- Covers the front of a walking robot's left thigh, including the hip servo's output.
- Datum: where the hip axes cross; x toward the robot's left, y backward, z up.
- Thigh plate: front face at y = -27, M2.5 threads at x ±22, z = -58. Around the datum it is 33 mm wide, with screw heads 1.7 mm proud.
- Rear cover: meets at y = 0; outside section 64 mm wide and 72 deep, corners 14 mm.
- Knee cover: its upper edge is at z = -98.75 and turns under this one.
- Pelvis: lower edge at x = -38, z = -32, from y = -34 to 34. The thigh swings 15 degrees toward it, at any pitch from 30 degrees back to 93 forward.
- Knocks from falls should reach the metal plate.
- Needed: 40 a year.

Printing in PA12 suits 40 handed covers a year. The wall is 1.6 mm, and two screws in open wells hold it on 3 mm seats.

The sleeve ends at z = -97.25, which leaves the turning knee cover 1.5 mm. At the seam it stands 0.15 mm back. Above the sleeve a rounded ear of 20 mm radius, with its front at y = -39, hides the plate's 33 mm head and the output's screws.

The inner flank is the handed side. Its upper edge dips from z = -41 to -58. Swung 15 degrees inward with the leg unpitched, the lowest part of that edge lies at about -48, some 16 mm below the pelvis. Toward the front, where the edge rises, about 4 mm remain. Pitching takes most of this room: the pelvis's lower corner then sweeps a radius of √(34² + 32²) = 46.7 mm about the hip, and the swung edge comes as near as 47.9 mm. About 1.2 mm remain, at some 12 degrees forward, so the dip can't be made shallower.

Two solid ribs behind the front, each 6.5 mm wide, end 0.2 mm from the plate. A knock closes that gap and goes into the metal before the thin wall bends far.

CAD program (build123d, mm):

```python
"""Front thigh cover."""

import functools
import math
from collections import namedtuple
from build123d import *

THIGH = 142                 # knee to hip
WALL = 1.6                  # printed covers
SEAM = 0.15                 # each cover stands back so far from a seam
THIGH_W, THIGH_D, THIGH_R = 64, 72, 14          # section of the thigh and knee covers
YAW_SEAM, YAW_GAP = 44, 1.5                     # above the knee
THIGH_TOP, THIGH_NOTCH = -41, -58               # below the hip; the inner flank is lower, to pass the pelvis
THIGH_PANEL = (22, -60, 10, -73, 1.2)           # the step in each flank: half width and height of its shoulder and its foot, depth
EAR_R, EAR_Y = 20, 39                           # the thigh covers' raised ears
Plug = namedtuple("Plug", "name socket x rating")
MICRO_FIT = Plug("Micro-Fit 1x4", (13.3, 4.3, 6.2), 7.3, {"amps": 13, "mm2": 1.35})
Module = namedtuple("Module", "name side length gap output circle pilot m corner flank grams rated peak rpm ratio amps plug")
LARGE = Module("Large", 48, 40, 4, 32, 24, 12, 3, 17.5, (17, 10), 165, 3.5, 10, 45, 270, 4, MICRO_FIT)
LEAD_IN = 0.3
PLATE = 3
SLOT_RUN = 0.5
LEG_FORK = LARGE.length / 2 + LARGE.gap                     # half the room between a fork's plates
THIGH_SCREW = (22, -58)
EAR_SCREW = -11
X, Y, Z = Vector(1, 0, 0), Vector(0, 1, 0), Vector(0, 0, 1)
CUT, KEEP = Mode.SUBTRACT, Mode.INTERSECT
BOTH = (1, -1)
FAR = 400


def block(x0, x1, y0, y1, z0, z1):
    (x0, x1), (y0, y1), (z0, z1) = sorted((x0, x1)), sorted((y0, y1)), sorted((z0, z1))
    return Solid.make_box(x1 - x0, y1 - y0, z1 - z0, Plane(origin=(x0, y0, z0)))


def rod(at, way, d, length):
    return Solid.make_cylinder(d / 2, length, Plane(origin=at, z_dir=way))


def outline(*corners):
    """A face through corners (u, v) or (u, v, radius)."""
    points, edges, ends = [Vector(*c[:2]) for c in corners], [], []
    for k, (p, c) in enumerate(zip(points, corners)):
        if len(c) < 3 or not c[2]:
            ends.append((p, None, p))
            continue
        a, b = (points[k - 1] - p).normalized(), (points[(k + 1) % len(points)] - p).normalized()
        half = math.acos(a.dot(b)) / 2
        run = c[2] / math.tan(half)
        ends.append((p + a * run, p + (a + b).normalized() * (c[2] / math.sin(half) - c[2]), p + b * run))
    for (start, middle, end), following in zip(ends, ends[1:] + ends[:1]):
        if middle is not None:
            edges.append(Edge.make_three_point_arc(start, middle, end))
        if (following[0] - end).length > 1e-6:
            edges.append(Edge.make_line(end, following[0]))
    face = Face(Wire(edges))
    return face if face.normal_at().Z > 0 else -face


def symmetric(*half):
    """The outline whose right half has these corners, from below upward."""
    return outline(*half, *[(-c[0], *c[1:]) for c in reversed(half) if c[0]])


def oblong(u0, u1, v0, v1, r=0):
    return outline((u0, v0, r), (u1, v0, r), (u1, v1, r), (u0, v1, r))


def prism(face, axis, a, b):
    """The face drawn out from a to b along an axis; its (u, v) are (y, z), (x, z) or (x, y)."""
    plane, way = {"x": (Plane.YZ.offset(a), X), "y": (Plane.XZ.offset(-a), Y), "z": (Plane.XY.offset(a), Z)}[axis]
    return Solid.extrude(plane * face, way * (b - a))


def softened(solid, way, r):
    """The solid with the rim of its end face rounded."""
    return solid.fillet(r, solid.faces().sort_by(Axis((0, 0, 0), way))[-1].edges())


def turned(*corners):
    """A body of revolution about z through corners (radius, z)."""
    return Solid.revolve(Plane.XZ * outline(*corners), 360, Axis.Z)


Hole = namedtuple("Hole", "at along d depth kind blind sink recess head screw use way", defaults=(False, 0, 0, 0, None, None, None))
PITCH = {2.5: 0.45, 3: 0.5, 4: 0.7, 5: 0.8}
CLEARANCE = {2.2: 2.5, 2.5: 2.9, 3: 3.4, 4: 4.5, 5: 5.5}
HEAD_ROOM = {2.2: 5, 2.5: 5.2, 3: 6.2, 4: 8, 5: 10}
SINK = 2.24                 # ISO 10642 head, in diameters


def screw_size(name):
    return [float(v) for v in name.split()[-1].lstrip("M").split("x")]


def seats(screw, use, points, along, depth, recess=0):
    """Clearance holes for a screw, from the face on which its head bears."""
    m = screw_size(screw)[0]
    return [Hole(Vector(p), along, CLEARANCE[m], depth, "plain", False, SINK * m * screw.startswith("Countersunk"), recess, HEAD_ROOM[m], screw, use) for p in points]


def drill_depth(h):
    """How deep a hole has the drill's full diameter."""
    return h.depth + (3 * PITCH[h.d] if h.kind == "tap" and h.blind else 0)


def slot_cutter(h):
    with BuildPart() as p:
        with BuildSketch():
            SlotCenterToCenter(SLOT_RUN, h.sink)
        extrude(amount=LEAD_IN, taper=45)
        with BuildSketch():
            SlotCenterToCenter(SLOT_RUN, h.d)
        extrude(amount=h.depth)
    return Plane(origin=h.at, x_dir=h.way, z_dir=h.along) * p.part


def cutter(h):
    if h.kind == "slot":
        return slot_cutter(h)
    r, core = h.d / 2, (h.d - PITCH[h.d] if h.kind == "tap" else h.d) / 2
    mouth = [(h.sink / 2, 0), (r, h.sink / 2 - r)] if h.sink else [(r, 0)]
    well = [(h.head / 2, -h.recess), (h.head / 2, 0)] if h.recess else []
    end = [(core, h.depth), (core, drill_depth(h)), (0, drill_depth(h) + 0.6 * core)] if h.blind else [(0, h.depth)]
    return Plane(origin=h.at, z_dir=h.along) * turned((0, -h.recess), *well, *mouth, (r, h.depth), *end)


def drilled(builder, holes):
    """The built piece with its holes. It keeps their list, and its shape before them, for the screws and the machines."""
    part = builder.part.cut(*map(cutter, holes)) if holes else builder.part
    part = Part(Compound(part.solids()).wrapped)
    part.holes, part.blank = holes, builder.part
    return part


def thigh_section(wall):
    return oblong(-THIGH_W / 2 + wall, THIGH_W / 2 - wall, -THIGH_D / 2 + wall, THIGH_D / 2 - wall, THIGH_R - wall)


@functools.cache
def thigh_skin(wall=0.0):
    """About the hip: a sleeve with a stepped scoop in each flank, and a round-topped ear before and behind the hip box."""
    low, past, r = YAW_SEAM - THIGH + YAW_GAP / 2, bool(wall), EAR_R - wall
    wide, shoulder, narrow, foot, step = THIGH_PANEL
    panel = prism(symmetric((narrow + wall / 2, foot - wall, 5 + wall), (wide + wall, shoulder - wall / 2, 5 + wall), (wide + wall, 0)), "x", -FAR, FAR)
    with BuildPart() as p:
        add(prism(thigh_section(wall), "z", low - past, THIGH_TOP + past))
        for s in BOTH:
            flank = THIGH_W / 2 - wall
            scoop = outline((s * (flank - 4.5), THIGH_TOP + 2), (s * (flank - 2.4), THIGH_TOP - 19, 8), (s * (flank + 0.5), THIGH_TOP - 29), (s * (flank + 0.5), THIGH_TOP + 2))
            add(prism(scoop, "y", -FAR, FAR), mode=CUT)
            floor = flank - step
            sunk = outline((s * (floor - 4.5), THIGH_TOP + 2), (s * (floor - 2.4), THIGH_TOP - 19, 8), (s * floor, foot - 3), (s * FAR, foot - 3), (s * FAR, THIGH_TOP + 2))
            add(prism(sunk, "y", -FAR, FAR) & panel, mode=CUT)
            ear = softened(prism(symmetric((r, low + 4), (r, r, r)), "y", s * (LEG_FORK + 0.5 - past), s * (EAR_Y - wall)), s * Y, 8 - wall)
            run_out = outline((s * (EAR_Y + 1 - wall), THIGH_TOP - 18), (s * (THIGH_D / 2 - 1 - wall), low + 3), (s * FAR, low + 3))
            add(ear.cut(prism(run_out, "x", -FAR, FAR)))
    return p.part


s = -1
side = 1

face, (x, z) = s * (LEG_FORK + PLATE), THIGH_SCREW
screws = [(x, z), (-x, z)] + [(0, EAR_SCREW)] * (s > 0)
ribs = [block(i * 14.5, i * (EAR_R + 1), face + 0.2 * s, s * FAR, z - 22, THIGH_TOP + 16) for i in BOTH if s < 0]
with BuildPart() as p:
    add(thigh_skin())
    add(block(-FAR, FAR, s * SEAM, s * FAR, -FAR, FAR), mode=KEEP)
    add(thigh_skin(WALL).cut(*[rod((u, face, v), s * Y, 8, 20) for u, v in screws], *ribs), mode=CUT)
    add(prism(symmetric((14, THIGH_NOTCH, 20), (THIGH_D / 2 + 2, THIGH_TOP + 0.5)), "x", -side * (EAR_R + 2), -side * FAR), mode=CUT)
    if s > 0:
        # room for the shin in the squat, the knee's lead and the hip's plug
        add(prism(symmetric((20, -FAR), (20, YAW_SEAM + 11 - THIGH, 5), (11, YAW_SEAM + 20 - THIGH, 4)), "y", 20, FAR), mode=CUT)
        add([prism(outline((i * 10.5, 30), (i * 10.5, -20, 6), (i * 21, -34), (i * 21, 30)), "y", 20, FAR) for i in BOTH], mode=CUT)
        add(block(-FAR, FAR, 20, FAR, 0, FAR).cut(rod((0, 0, 0), Y, 21, FAR)), mode=CUT)

result = drilled(p, seats("Button screw M2.5x6", "plate", [(u, face + 3 * s, v) for u, v in screws], -s * Y, 3, recess=20))
```
